A toy robot's legs are each made of two shells that meet on the leg's centreline. The joint shows at the front of the knee, and a piece of armour has to cover it there.

What it sits on:
- a flat face 20.6 mm high, and over its bevelled edges 16 mm wide at the top and 12.6 mm lower down;
- two round holes on the centreline, 2.6 mm across, through a wall of about 1.5 mm with free room behind, the upper one 6.2 mm below the face's top edge, with 9 mm between them.

What it must do:
- hide the joint and look like vented armour;
- stay on for good when the robot is dropped on its knees;
- fit either leg.

Children handle it, so no sharp edges or loose bits. Two per robot, 200,000 a year.

The face is 20.6 mm high, so the plate is made 20.2 mm high and 19.6 mm wide, which overhangs the leg on both sides and hides all but 0.6 mm of the joint, at the top. It is symmetrical from side to side and serves both legs.

ABS is moulded with the back as the parting face. Two pegs, 2.5 mm at the root and 2.4 mm in the holes, stand out 1.8 mm from the back, go right through the 2.6 mm holes and leave a film for the bond. As the holes lie on the joint, the pegs also tie the two shells together.

The armour stands up to 5 mm high. Solid, it would sink at the front, so a pocket 2.7 mm deep opens at the back and leaves 1.4 mm behind the vents. The six louvres are only shapes, not openings. Each has one sloping face and one nearly upright face that leans the right way, so they leave the mould without a slide. The rim has corners of 2 mm and a bevel of 0.7 mm.

The part in build123d (millimetres):

```python
"""Knee plate. The origin lies on the leg's face, midway between the two holes and 10.7 below the face's top edge; y points up and z out of the face."""

import math
from functools import cache
from build123d import *

X = 0
Z = 2
ADD = Mode.ADD
CUT = Mode.SUBTRACT
DRAFT, DEEP_DRAFT = 1, 0.6
GLUE = 0.05
KNEE_SIZE = (19.6, 20.2)
KNEE_PEGS = (-4.5, 4.5)


def point(axis, h, u, v):
    return Vector(*[(h, u, v), (u, h, v), (u, v, h)][axis])


def rect(u0, u1, v0, v1, corner=0):
    """A rectangle, with its corners cut off by corner."""
    (u0, u1), (v0, v1), c = sorted((u0, u1)), sorted((v0, v1)), corner
    if not c:
        return [(u0, v0), (u1, v0), (u1, v1), (u0, v1)]
    return [(u0 + c, v0), (u1 - c, v0), (u1, v0 + c), (u1, v1 - c), (u1 - c, v1), (u0 + c, v1), (u0, v1 - c), (u0, v0 + c)]


def centred(width, height, at=(0, 0), corner=0):
    return rect(at[0] - width / 2, at[0] + width / 2, at[1] - height / 2, at[1] + height / 2, corner)


def inset(outline, by):
    """The outline with every side moved inward."""
    corners = [complex(*p[:2]) for p in outline]
    sides = list(zip(corners, corners[1:] + corners[:1]))
    inward = 1j if sum((a.conjugate() * b).imag for a, b in sides) > 0 else -1j
    normals = [inward * (b - a) / abs(b - a) for a, b in sides]
    moved = [p + by * (m + n) / (1 + (m.conjugate() * n).real) for p, m, n in zip(corners, normals[-1:] + normals, normals)]
    return [(p.real, p.imag) for p in moved]


def faceted(axis, sections):
    """A loft with flat facets through sections (place along the axis, outline), whose sides are parallel."""
    rings = [[point(axis, h, *p[:2]) for p in outline] for h, outline in sections]
    walls = [(a[k - 1], a[k], b[k], b[k - 1]) for a, b in zip(rings, rings[1:]) for k in range(len(a))]
    return Solid(Shell([Face(Wire.make_polygon(corners)) for corners in (rings[0], rings[-1], *walls)])).fix()


def lofted(axis, sections, mode=ADD):
    add(faceted(axis, sections), mode=mode)


def pad(axis, outline, start, end, bevel=0, draft=DRAFT, wall=0, mode=ADD):
    """The outline at start, extruded to end with draft and a bevel. A third number rounds a corner.
    With wall: the room inside that pad, open at start."""
    way, slope = math.copysign(1, end - start), math.tan(math.radians(draft))
    first, end, bevel = start - way * bool(wall), end - way * wall, max(round(bevel - 0.6 * wall, 1), 0)
    section = lambda h, more=0: (h, inset(outline, wall + slope * way * (h - start) + more))
    rounds = [(k, p[2] - wall) for k, p in enumerate(outline) if len(p) > 2 and p[2] > wall + bevel]
    if bevel and not rounds:
        steps = [first] * (abs(end - first) > bevel + 0.01) + [end - way * bevel]
        return lofted(axis, [*map(section, steps), section(end, bevel)], mode)
    solid, (middle, corners) = faceted(axis, [section(first), section(end)]), section((first + end) / 2)
    for k, radius in rounds:
        solid = solid.fillet(radius, [min(solid.edges(), key=lambda e: (e.center() - point(axis, middle, *corners[k])).length)])
    if bevel:
        solid = solid.chamfer(bevel, None, max(solid.faces(), key=lambda f: way * tuple(f.center())[axis]).edges())
    add(solid, mode=mode)


def turned(axis, centre, profile, mode=ADD, rounding=0):
    """A profile of (radius, place along the axis), revolved. rounding: the radius of its corners off the axis."""
    face = Face(Wire.make_polygon([point(axis, h, centre[0], centre[1] - r) for r, h in profile]))
    if rounding:
        face = face.fillet_2d(rounding, [v for v in face.vertices() if (v.center() - point(axis, tuple(v)[axis], *centre)).length > 0.01])
    add(Solid.revolve(face, 360, Axis(point(axis, 0, *centre), point(axis, 1, 0, 0))), mode=mode)


def post(axis, centre, d, start, end, bevel=0, draft=DRAFT, mode=ADD):
    """A round boss of diameter d at start, with draft and a bevel at its end."""
    way = math.copysign(1, end - start)
    r = d / 2 - math.tan(math.radians(draft)) * abs(end - start)
    tip = [(r, end - way * bevel), (r - bevel, end)] if bevel else [(r, end)]
    turned(axis, centre, [(0, start), (d / 2, start), *tip, (0, end)], mode)


@cache
def skin_knee_plate():
    with BuildPart() as plate:
        pad(Z, [(*p, 2) for p in centred(*KNEE_SIZE)], 0, 2.4, 0.7)
        pad(Z, centred(KNEE_SIZE[0] - 3, KNEE_SIZE[1] - 2.6, corner=1), 2.3, 2.9, 0.4)
        lofted(Z, [(2.8, rect(-7.6, 7.6, -8.3, 8.1, 1.2)), (5, rect(-6.2, 6.2, -6.9, 6.2, 1))])
        pad(Z, rect(-4.4, 4.4, -9.6, 4, 0.8), 5.1, 4.1, draft=8, mode=CUT)
        for k in range(6):  # louvres
            y = 3.7 - 1.6 * k
            pad(X, [(y, 4), (y - 1.2, 4.9), (y - 1.4, 4.9), (y - 1.5, 4)], -4.4, 4.4, draft=0)
    return plate.part


with BuildPart() as plate:
    add(skin_knee_plate())
    pad(Z, rect(-5.6, 5.6, -7.4, 7, 1), 0, 2.7, 1, mode=CUT)
    for y in KNEE_PEGS:
        post(Z, (0, y), 2.6 - 2 * GLUE, 2.8, -1.8, 0.3, DEEP_DRAFT)

result = plate.part
```
